- Loose frame, laid by hand on a sheet of sealing foil to keep it flat and in place on a microplate. It stays on during sealing and is lifted off afterwards, so it should not get hot.
- Datum: the foil's upper face and the plate's centre.
- Plate top: up to 124 x 82 mm; plates are 9 mm high or more.
- Foil: 123 x 80 mm, 0.1 mm thick.
- A platen of 112 x 75 mm, corner radius 3, at up to 200 °C, presses on the foil from above. A skirt round it ends 3 mm above the foil.
- The plate may stand in a nest, 128.4 x 86.2 mm inside. With the lowest plate, its rim ends 2.6 mm below the plate's top. The rim is open for 70 mm in the middle of both long sides.
- With the highest load, the machine's mouth passes 2.3 mm above the foil.
- Wiped with water and alcohol; 1,500 a year.

To stay cool, the frame must never meet the platen. Its window is 116 x 79 mm, 2 mm clear all round, and the platen presses only on the foil. What is left bears on the plate's margin, 4 mm wide at the ends and 1.5 along the long sides.

Along the long sides it does not hold the foil surely. Centred, it covers only 0.5 mm of the 80 mm wide sheet, which can slide 1.7 mm either way between the lips, so one edge can come free by 1.2 mm. A narrower window is no cure: to keep that edge covered it could leave at most 0.8 mm beside the platen, and the frame's play on the plate alone takes 0.7. So the foil's designer is asked for a sheet 82 mm wide, as wide as the plate's top. That can slide only 0.7 mm either way, so of the 1.5 mm covered when it is centred at least 0.8 mm stays covered on each side. The lips are 83.4 mm apart inside and take it as they are. With the 80 mm sheet the miss remains.

Lips 4 mm deep reach down round the plate's top with 0.7 mm of play and keep the frame centred. With a 9 mm plate they dip 1.3 mm below the nest's rim, so their outside, 126.4 x 84.4 mm, is kept about 1 mm inside it.

Two tabs serve as grips, in the middle of the long sides. They lie 5.5 mm below the foil, lower than the rim, and so have to pass through its openings: at 50 mm wide they have 10 mm free on each side.

Strip of 0.5 mm leaves 1.8 mm under the mouth and 2.5 mm under the platen's skirt. It is 304 stainless, cut and folded, which needs no coating against alcohol or water.

The model, in CadQuery:

```python
"""Seal holder. An open frame on the foil's margin: the platen passes through it, so it stays cool. Its lips reach down round the plate's top and end in two tabs."""

import cadquery as cq

STRIP = 0.5
SBS_TOP = (124, 82)
HOLDER_LIP = 4
HOLDER_PLAY = 0.7
HOLDER_CLEAR = 2
HOLDER_TAB = (50, 12, 5.5)
PLATEN_L = 112
PLATEN_W = 75
PLATEN_R = 3


def lipped(plane, side, half_length):
    """Half a bent sheet: flat from the middle out to the side, then down into a lip."""
    return (
        cq.Workplane(plane)
        .lineTo(side - 2 * STRIP, 0)
        .tangentArcPoint((side - STRIP, -STRIP), relative=False)
        .lineTo(side - STRIP, -HOLDER_LIP)
        .lineTo(side, -HOLDER_LIP)
        .lineTo(side, -STRIP)
        .tangentArcPoint((side - 2 * STRIP, STRIP), relative=False)
        .lineTo(0, STRIP)
        .close()
        .extrude(half_length, both=True)
    )


x, y = (size / 2 + HOLDER_PLAY + STRIP for size in SBS_TOP)
inset, (width, reach, drop) = 3 * STRIP, HOLDER_TAB

lips_x = lipped("XZ", x, y - inset).mirror("YZ", union=True)
lips_y = lipped("YZ", y, x - 2 * inset).mirror("XZ", union=True)

tabs = (
    cq.Workplane("YZ")
    .lineTo(y - 2 * STRIP, 0)
    .tangentArcPoint((y - STRIP, -STRIP), relative=False)
    .lineTo(y - STRIP, STRIP - drop)
    .tangentArcPoint((y + STRIP, -drop - STRIP), relative=False)
    .lineTo(y + reach, -drop - STRIP)
    .lineTo(y + reach, -drop)
    .lineTo(y + STRIP, -drop)
    .tangentArcPoint((y, STRIP - drop), relative=False)
    .lineTo(y, -STRIP)
    .tangentArcPoint((y - 2 * STRIP, STRIP), relative=False)
    .lineTo(0, STRIP)
    .close()
    .extrude(width / 2, both=True)
    .faces(">Y")
    .edges("|Z")
    .fillet(5)
    .mirror("XZ", union=True)
)

window = (
    cq.Workplane("XY")
    .rect(PLATEN_L + 2 * HOLDER_CLEAR, PLATEN_W + 2 * HOLDER_CLEAR)
    .extrude(STRIP)
    .edges("|Z")
    .fillet(PLATEN_R + HOLDER_CLEAR)
)

result = lips_x.union(lips_y).union(tabs).cut(window)
```
